This part insulates the live pin of a coaxial vacuum feedthrough and carries it. Its front face is also the floor of the SMB jack's recess; take that face as zero, positive towards the vacuum.

The earthed body surrounds it with a 2.35 mm bore from 0 to 2.5; do not touch it. A thin metal sleeve, 2.28 mm inside, holds it gas-tight from 5.6 to 6.5. A live metal cup, also 2.28 inside, closes over its far end from 7.9 to 8.8, with a 0.1 mm corner radius.

The pin is 0.79 mm thick and steps down to a 0.5 mm contact at 0.62. It drops in from the vacuum end, must stop there, and needs guiding near the front: the plug pushes its tip, 2.15 ahead of zero, sideways with 1 N. The axial load is 12 N.

Expect 375 V DC, an 820 °C vacuum furnace run and 450 °C bakes. Make 2,000 a year, cheaply.

Alumina holds 375 V and takes both the furnace and the bakes. To keep it cheap the shape is a plain tube, 2.2 mm by 8.8, extruded, bored while green, fired, then ground on its one outside diameter. That leaves 0.04 each side for brazing in sleeve and cup, on metallised bands, and 0.075 of air to the body.

The 1 mm bore stays as fired, since it clears the pin by 0.1 each side. It ends in a 90° point that leads the contact in and stops the pin's shoulder at 0.62. In front of it, a drilled guide hole 0.55 across and 0.5 long holds the contact within 0.025 each side.

End chamfers of 0.15 ease assembly and clear the cup's corner, leaving 0.75 of braze land there. Between sleeve and cup lie 1.4 mm of ceramic. The side load bends the tube at the sleeve with 1 × 7.75 / 1.0 = 8 MPa, which is low for alumina.

CAD program (CadQuery, mm):

```python
"""Insulator."""

import cadquery as cq

INSULATOR_D, INSULATOR_L = 2.2, 8.8
INSULATOR_BORE = 1  # clears the pin as fired
GUIDE_D, GUIDE_L = 0.55, 0.5
POINT_AT = GUIDE_L - GUIDE_D / 2  # the bore ends in a 90 degree point that leads the contact in
END_CHAMFER = 0.15


def insulator_bore():
    r = INSULATOR_BORE / 2
    return (
        cq.Workplane("XZ")
        .polyline([(0, POINT_AT), (r, POINT_AT + r), (r, INSULATOR_L), (0, INSULATOR_L)])
        .close()
        .revolve(360, (0, 0), (0, 1))
    )


insulator = (
    cq.Workplane("XY")
    .circle(INSULATOR_D / 2)
    .extrude(INSULATOR_L)
    .faces("<Z or >Z")
    .edges()
    .chamfer(END_CHAMFER)
    .faces(">Z")
    .workplane()
    .hole(GUIDE_D)
    .cut(insulator_bore())
)

result = insulator
```
